- Seals the hinged lid of a tank that works between 70 kPa of vacuum and 35 kPa of pressure.
- It sits in a groove in the lid's underside, 6.4 mm wide and 5 deep. The groove's centre line is a rectangle of 190 x 194 mm with 14 mm corner radii, 744 mm round.
- With the lid latched, its underside is 3 mm above the tank's flat, ground steel rim.
- The lid opens through 100 degrees, and the gasket has to stay in its groove.
- A hand lever closes the lid, so the closing force on the gasket should stay near 2,500 N. Pressure lifts the lid with 190 x 194 x 0.035 = 1,290 N.
- It meets formalin, alcohols, xylene and molten wax at 65 °C.
- 400 a year are required.

Xylene decides the material: it swells silicone and EPDM, while FKM resists it and the warm wax. The ring is compression moulded in one piece, so there is no glued joint to leak. The flash is kept at the back, away from the lip.

Groove and gap together give 8 mm. The gasket has to stand 9.3 mm high in its groove, 1.3 mm more. But rubber keeps its volume: pressed from 7 mm to the groove's 6.4 mm, a 4 mm base would grow to 4 x 7 / 6.4 = 4.4 mm and push the lip out by 0.4 mm, for a squeeze of 1.7 mm. So the base is moulded 3.65 mm high and grows to 3.65 x 7 / 6.4 = 4.0 mm. The gasket is 8.95 mm high as moulded and 9.3 mm in the groove, where it is squeezed 1.3 mm, or 14%.

A full-width block would take far more force, so only a lip meets the rim. It tapers from 3.4 mm to 1 mm at the tip. At 60 Shore A and 1.3 mm of squeeze I estimate 3.4 N/mm, so 3.4 x 744 = 2,500 N, still to be tested. That is more than the 1,290 N of lift. At 1.7 mm it would become about 2,500 x 1.7 / 1.3 = 3,300 N, which is 800 N over what the lever should have to close. The height comes off the base and not off the lip, because a shorter lip would be stiffer. The lip is symmetrical, because the pressure acts from either side.

The base is 7 mm wide in a 6.4 mm groove, and that grip holds it when the lid is up. Pressed in, it fills 4.0 of the groove's 5 mm, which leaves space for rubber that is pushed aside.

The part in FreeCAD (millimetres):

```python
"""Lid gasket."""

import FreeCAD as App
import Part
from FreeCAD import Vector

LID_GAP = 3
TANK_W = 176
TANK_L = 180
SEAL, SEAL_W, SEAL_DEEP, SEAL_SQUEEZE = (TANK_W + 14, TANK_L + 14, 14), 6.4, 5, 1.3
BASE_GROWTH = 0.35  # the base grows so much taller when it is pressed into the groove


def seal_line(grow):
    """The gasket's centre line, moved outward."""
    return SEAL[0] + 2 * grow, SEAL[1] + 2 * grow, SEAL[2] + grow


def rounded_rectangle(width, length, radius, z):
    """A centred rectangle with round corners, as a wire at height z."""
    x, y = width / 2 - radius, length / 2 - radius
    centres = [(x, y), (-x, y), (-x, -y), (x, -y)]
    arcs = [
        Part.makeCircle(radius, Vector(cx, cy, z), Vector(0, 0, 1), 90 * i, 90 * (i + 1))
        for i, (cx, cy) in enumerate(centres)
    ]
    edges = []
    for i, arc in enumerate(arcs):
        following = arcs[(i + 1) % 4]
        edges += [arc, Part.makeLine(arc.Vertexes[-1].Point, following.Vertexes[0].Point)]
    return Part.Wire(edges)


lip = BASE_GROWTH - SEAL_DEEP - LID_GAP - SEAL_SQUEEZE
root = BASE_GROWTH + 1 - SEAL_DEEP
sides = []
for s in (1, -1):
    sections = []
    for z, half in ((0, SEAL_W / 2 + 0.3), (root, SEAL_W / 2 + 0.3), (root - 0.4, 1.7), (lip, 0.5)):
        sections.append(rounded_rectangle(*seal_line(s * half), z))
    sides.append(Part.makeLoft(sections, True, True))

outer, inner = sides
result = outer.cut(inner)
Part.show(result)
```
